Two cable bundles enter a robot's base from behind, then turn upward through its hollow vertical axis. Something must anchor them just before the bend. Sizes are from that axis, x forward.

1. The bundles are 19 and 18 across and run along x at y = −13 and +13.
2. Hold each at x = −86, with its top 48 mm below the flat underside of the iron deck.
3. Above the deck the bundles twist by ±180°. The anchor carries their weight, under 30 N together, and keeps the twist out of the base.
4. Bundles must be fitted and released by hand from below, without loose clamps.
5. The deck is machined out to radius 118. Bolt heads 18 across stand on it on a 140 circle, the nearest 15° to each side of the −x direction.
6. Yearly need: 1,000.

The load is small, so one folded strip of 3 mm DC01, laser cut and zinc plated, does the job. It is a channel 88 wide and 48 high. The upper flange lies on the deck with two M5 screws at y = ±35. The lower one hangs where the bundles need it and leaves them some 57 mm of height for their bend.

The lower flange ends in two fingers, each 14 wide and 14 long, over the bundles' centrelines. A cable tie goes round finger and bundle together, and can be cut and replaced from below. The 12 mm gap between the fingers lets the ties through.

The fingers are open toward the axis, which is the way the twisting bundles pull. If they were straight, only friction would keep a tie from slipping off the end, 8 mm away. So each finger has a notch 6 long and 3 deep in both sides, centred on x = −86; that leaves a neck 8 wide for a tie up to 4.8 wide, and the notch's shoulders hold it.

Both flanges point toward the axis and end at x = −78. The nearest bolt heads reach x = −76.6, so they stay clear. Two bends in the same direction keep the folding simple.

CAD program (CadQuery, mm):

```python
"""Tie bar, drawn with its web flat on z = 0. Here x is the brief's y, y is the height, with the deck's underside at 118, and z is the brief's x + 108."""

import cadquery as cq

DECK_UNDER = 118
CLAMP_SHEET = 3
BEND = 2 * CLAMP_SHEET  # the outside radius

TIE_BAR_SCREWS = [(-35, -86), (35, -86)]
TIE_SPOTS, TIE_BAR_X, TIE_BAR_HALF, TIE_SHELF, TIE_FINGER, TIE_ROOT = (-13, 13), -108, 44, 70, (14, 24), 10
TIE_WEB = (TIE_SHELF + BEND, DECK_UNDER - BEND)
TIE_NOTCH = (13, 19, 3)  # in both sides of each finger, so that its tie can't slip off: from, to, depth
TIE_EDGE = [(TIE_FINGER[0] / 2 - depth, BEND + v) for depth, v in ((0, TIE_ROOT), (0, TIE_NOTCH[0]), (TIE_NOTCH[2], TIE_NOTCH[0]),
                                                                   (TIE_NOTCH[2], TIE_NOTCH[1]), (0, TIE_NOTCH[1]), (0, TIE_FINGER[1]))]  # one side of a finger, from root to tip
ROOT_Z, TIP_Z = BEND + TIE_ROOT, BEND + TIE_FINGER[1]
NOTCH_Z = (BEND + TIE_NOTCH[0], BEND + TIE_NOTCH[1])


def finger_edges(body, heights):
    """The edges across the shelf's sheet at these heights, without the ends of the bar."""
    return body.edges("|Y").filter(
        lambda e: e.Center().y < TIE_WEB[0]
        and abs(e.Center().x) < TIE_BAR_HALF - 1
        and any(abs(e.Center().z - z) < 0.01 for z in heights)
    )


# the web with both flanges
part = (
    cq.Workplane("YZ")
    .moveTo(TIE_SHELF, ROOT_Z)
    .lineTo(TIE_SHELF, BEND)
    .tangentArcPoint((TIE_WEB[0], 0), relative=False)
    .lineTo(TIE_WEB[1], 0)
    .tangentArcPoint((DECK_UNDER, BEND), relative=False)
    .lineTo(DECK_UNDER, TIP_Z)
    .lineTo(DECK_UNDER - CLAMP_SHEET, TIP_Z)
    .lineTo(DECK_UNDER - CLAMP_SHEET, BEND)
    .tangentArcPoint((TIE_WEB[1], CLAMP_SHEET), relative=False)
    .lineTo(TIE_WEB[0], CLAMP_SHEET)
    .tangentArcPoint((TIE_SHELF + CLAMP_SHEET, BEND), relative=False)
    .lineTo(TIE_SHELF + CLAMP_SHEET, ROOT_Z)
    .close()
    .extrude(TIE_BAR_HALF, both=True)
)

# the deck's flange
part = part.edges("|Y and >Z").fillet(4)
part = part.cut(
    cq.Workplane("XZ", origin=(0, DECK_UNDER, 0))
    .pushPoints([(y, x - TIE_BAR_X) for y, x in TIE_BAR_SCREWS])
    .circle(5.5 / 2)
    .extrude(CLAMP_SHEET)
)

# the fingers for the ties
for spot in TIE_SPOTS:
    part = part.union(
        cq.Workplane("XZ", origin=(0, TIE_SHELF + CLAMP_SHEET, 0))
        .polyline([(spot + u, v) for u, v in TIE_EDGE] + [(spot - u, v) for u, v in TIE_EDGE[::-1]])
        .close()
        .extrude(CLAMP_SHEET)
    )
part = finger_edges(part, (ROOT_Z, TIP_Z)).fillet(1.5)
part = finger_edges(part, NOTCH_Z).fillet(0.5)

result = part
```
